Design the right wall of a welded, watertight tracked hull; 20 a year. Datum: hull middle and ground, x forward, z up.

- Floor underside z 122, deck underside 342; rear wall x -436, port wall 455 to 460.
- Drive housing: 76 spigot at (-371, 192), six M8 on a 96 circle from 30 degrees. Reducer plate inside: M8 screws at radius 76, at 55, 90 and 125 degrees.
- Six pressed pivot housings, 28 diameter, z 87: x -193, -159, 47, 81, 287, 321.
- Six 12 mm stop pins, z 85.6: x -219, -133, 21, 107, 261, 347.
- Return roller stud: M12 at (64, 188.5).
- Idler shank, 20 diameter: slides from x 505 to 535 at z 102, drawn forward by an M8 screw.
- Motor heat pad, 56 x 80, at (-176, 242).
- Two bulkheads stand against the inner face: x 178 to 183 and 315 to 320.

Each pivot takes 1.2 kN upwards, 98 outside the wall; 1.4 kN lengthwise, at 24. Depth: 5 m.

One plate has to be hull wall, bearing seat and track frame, so I mill it from 30 mm 6061-T6. The thickness is for the pivots. Their loads make √(136² + 55²) = 147 Nm about the plate's middle, and the seat's edge sees 6 x 147,000 / (28 x 30²) + √(1,200² + 1,400²) / (28 x 30) = 37 MPa.

Pockets from the inside take out the metal that does no work and leave a 4 mm skin. The largest, 194 x 200, sees about 0.31 x 0.049 x (194 / 4)² = 36 MPa at 5 m. Solid metal stays round the drive bore, over each pair of pivots, behind the roller, at the bulkheads and under the heat pad, where it draws off the motor's heat.

The housing's and roller's threads are blind, so they can't leak. A skirt down to z 65 carries the pivots below the sealed floor. The ear runs on to x 560, with a 20.3 mm slot for the idler and a 9 mm hole for its screw. A 1.5 mm lead-in at the drive bore spares the housing's O-ring.

CAD program (FreeCAD, mm):

```python
"""Right side plate."""

import math
import FreeCAD as App
import Part
from FreeCAD import Vector

SIDES = (-1, 1)


def polar(r, angle):
    return r * math.cos(math.radians(angle)), r * math.sin(math.radians(angle))


DECK_T = 6
DECK_Z = 348
SIDE_T = 30
SKIRT_Z = 65
SKIRT_CUT = 50
HULL_TOP = DECK_Z - DECK_T
REAR_X = -436
EAR_X, EAR_BEVEL = 560, 104
SKIN, POCKET_R, POCKET_Z, SKIRT_POCKET_Z = 4, 12, (134, 334), (73, 114)  # the thick walls are pocketed from inside
SIDE_POCKETS = [(-424, -316, 286, POCKET_Z[1]), (-196, -156, 290, POCKET_Z[1]), *[(*x, *POCKET_Z) for x in ((-308, -204), (-148, 46), (82, 175), (186, 294), (321, 444))],
                *[(*x, *SKIRT_POCKET_Z) for x in ((-372, -233), (-119, 7), (121, 247), (361, 470))]]  # a rib stands over each bogie
SEAT_LEAD_IN = 1.5  # for the bearing housing's O-ring
BELT_T = 8
CLEAT_H = 12
CORD_H = 4.5  # the track's cords lie so far from its inner face, and give lugs and teeth one pitch
TREAD = BELT_T + CLEAT_H
WHEEL_D = 110
IDLER_D = 164
WHEEL_X, WHEEL_PITCH, WHEELS, WHEEL_Z = -236, 120, 6, TREAD + WHEEL_D / 2
IDLER_X, IDLER_Z, ROLLER_X = 508, TREAD + IDLER_D / 2, 64
BOGIE_XS = [WHEEL_X + WHEEL_PITCH * (i + 0.5) for i in range(0, WHEELS, 2)]
PIVOT_OFFSET = 17
PIVOT_Z = 87
STOP_R = 26
STOP_ANGLE = -3
STOP_PIN = (12, 55)
PIVOT_HOUSING_D = 28
TENSION, JACK_NUT = (-3, 27), (13, 4)
SLIDER_D = 20
SLOT_PLAY = 0.3
SPROCKET_X = -371
SPROCKET_Z = 192
SPROCKET_D = 218
HOUSING_D = 76
HOUSING_SCREWS = 6
HOUSING_SCREW_R = 48
BLIND_TAP = 18
BLIND_DRILL = 23
PLATE_SCREWS = [polar(76, angle) for angle in (55, 90, 125)]
TAP_DRILL = {3: 2.5, 4: 3.3, 5: 4.2, 6: 5, 8: 6.8, 10: 8.5, 12: 10.2, 16: 14}
CLEAR = {3: 3.4, 4: 4.5, 5: 5.5, 6: 6.6, 8: 9, 10: 11}


def ring_of(r, count, start=0):
    return [polar(r, start + 360 * k / count) for k in range(count)]


def wrap(circles):
    """The arcs of a band laid anticlockwise round circles (x, y, r): x, y, r, and the bearing of its outward normal at each end. A negative r is a hollow."""
    normals = [math.degrees(math.atan2(b[1] - a[1], b[0] - a[0]) - math.acos((a[2] - b[2]) / math.dist(a[:2], b[:2]))) for a, b in zip(circles, circles[1:] + circles[:1])]
    return [(*c, start, start + (end - start) % 360 - 360 * (c[2] < 0)) for c, start, end in zip(circles, normals[-1:] + normals, normals)]


TRACK_WHEELS = [(SPROCKET_X, SPROCKET_Z, SPROCKET_D / 2), (WHEEL_X, WHEEL_Z, WHEEL_D / 2), (IDLER_X, IDLER_Z, IDLER_D / 2)]
CORD_ARCS = wrap([(x, z, r + CORD_H) for x, z, r in TRACK_WHEELS])
TOP_RUN = polar(1, CORD_ARCS[0][3])
ROLLER_Z = SPROCKET_Z + ((SPROCKET_D - WHEEL_D) / 2 - (ROLLER_X - SPROCKET_X) * TOP_RUN[0]) / TOP_RUN[1]  # it touches the top run


def tapped_hole(d, tapped, drilled):
    """A blind tapped hole from z = 0 down, with the drill's point."""
    core = TAP_DRILL[d]
    point = core / 2 / math.tan(math.radians(70))
    thread = Part.makeCylinder(d / 2, tapped, Vector(0, 0, -tapped))
    drill = Part.makeCylinder(core / 2, drilled - tapped, Vector(0, 0, -drilled))
    tip = Part.makeCone(0, core / 2, point, Vector(0, 0, -drilled - point))
    return thread.fuse([drill, tip])


SIDE_OUTLINE = [(REAR_X, HULL_TOP), (REAR_X, SKIRT_Z + SKIRT_CUT), (REAR_X + SKIRT_CUT, SKIRT_Z), (EAR_X, SKIRT_Z), (EAR_X, HULL_TOP - EAR_BEVEL), (EAR_X - EAR_BEVEL, HULL_TOP)]
CRANKS = [(x + way * PIVOT_OFFSET, way) for x in BOGIE_XS for way in SIDES]
STOP_AT = polar(STOP_R, STOP_ANGLE)
PIVOT_HOLES = [(x, PIVOT_Z) for x, _ in CRANKS]
STOP_HOLES = [(x + way * STOP_AT[0], PIVOT_Z + STOP_AT[1]) for x, way in CRANKS]
HOUSING_HOLES = [(SPROCKET_X + x, SPROCKET_Z + z) for x, z in ring_of(HOUSING_SCREW_R, HOUSING_SCREWS, 30)]
PLATE_HOLES = [(SPROCKET_X + x, SPROCKET_Z + z) for x, z in PLATE_SCREWS]
JACK_NUT_X = IDLER_X + TENSION[1] + SLIDER_D / 2  # the nut is bonded on the jack screw with thread locker, and keeps it in the ear
SLOT_ENDS = [IDLER_X + TENSION[0] + SLOT_PLAY / 2, JACK_NUT_X + JACK_NUT[1] - 6.5]
ROLLER_TAP, ROLLER_DRILL = 22, 25


def pockets(spans, depth):
    solids = []
    for x0, x1, z0, z1 in spans:
        box = Part.makeBox(x1 - x0, z1 - z0, depth, Vector(x0, z0, 0))
        corners = [e for e in box.Edges if e.BoundBox.ZLength > depth / 2]
        solids.append(box.makeFillet(POCKET_R, corners))
    return solids


def slot(x0, x1, y, r, height):
    """A slot along x, with its end centres at x0 and x1."""
    sides = [
        Part.LineSegment(Vector(x0, y - r, 0), Vector(x1, y - r, 0)),
        Part.Arc(Vector(x1, y - r, 0), Vector(x1 + r, y, 0), Vector(x1, y + r, 0)),
        Part.LineSegment(Vector(x1, y + r, 0), Vector(x0, y + r, 0)),
        Part.Arc(Vector(x0, y + r, 0), Vector(x0 - r, y, 0), Vector(x0, y - r, 0)),
    ]
    return Part.Face(Part.Wire([side.toShape() for side in sides])).extrude(Vector(0, 0, height))


def make_right_side_plate():
    """Lies with its inner face on z = 0; y is the height. No tapped hole goes through into the hull, and the reducer plate's screws have sealing washers."""
    outline = Part.makePolygon([Vector(x, y, 0) for x, y in SIDE_OUTLINE + SIDE_OUTLINE[:1]])
    plate = Part.Face(outline).extrude(Vector(0, 0, SIDE_T))

    holes = [(SPROCKET_X, SPROCKET_Z, HOUSING_D)]
    holes += [(x, z, PIVOT_HOUSING_D) for x, z in PIVOT_HOLES]
    holes += [(x, z, CLEAR[8]) for x, z in PLATE_HOLES]
    holes += [(x, z, STOP_PIN[0]) for x, z in STOP_HOLES]
    plate = plate.cut([Part.makeCylinder(d / 2, SIDE_T, Vector(x, z, 0)) for x, z, d in holes])
    plate = plate.cut(slot(*SLOT_ENDS, IDLER_Z, (SLIDER_D + SLOT_PLAY) / 2, SIDE_T))
    plate = plate.cut(pockets(SIDE_POCKETS, SIDE_T - SKIN))

    housing_tap = tapped_hole(8, BLIND_TAP, BLIND_DRILL)
    plate = plate.cut([housing_tap.translated(Vector(x, z, SIDE_T)) for x, z in HOUSING_HOLES])
    plate = plate.cut(Part.makeCone(HOUSING_D / 2, HOUSING_D / 2 + SEAT_LEAD_IN, SEAT_LEAD_IN,
                                    Vector(SPROCKET_X, SPROCKET_Z, SIDE_T - SEAT_LEAD_IN)))
    plate = plate.cut(tapped_hole(12, ROLLER_TAP, ROLLER_DRILL).translated(Vector(ROLLER_X, ROLLER_Z, SIDE_T)))
    plate = plate.cut(Part.makeCylinder(CLEAR[8] / 2, EAR_X - SLOT_ENDS[1],
                                        Vector(SLOT_ENDS[1], IDLER_Z, SIDE_T / 2), Vector(1, 0, 0)))
    return plate


result = make_right_side_plate()
Part.show(result)
```
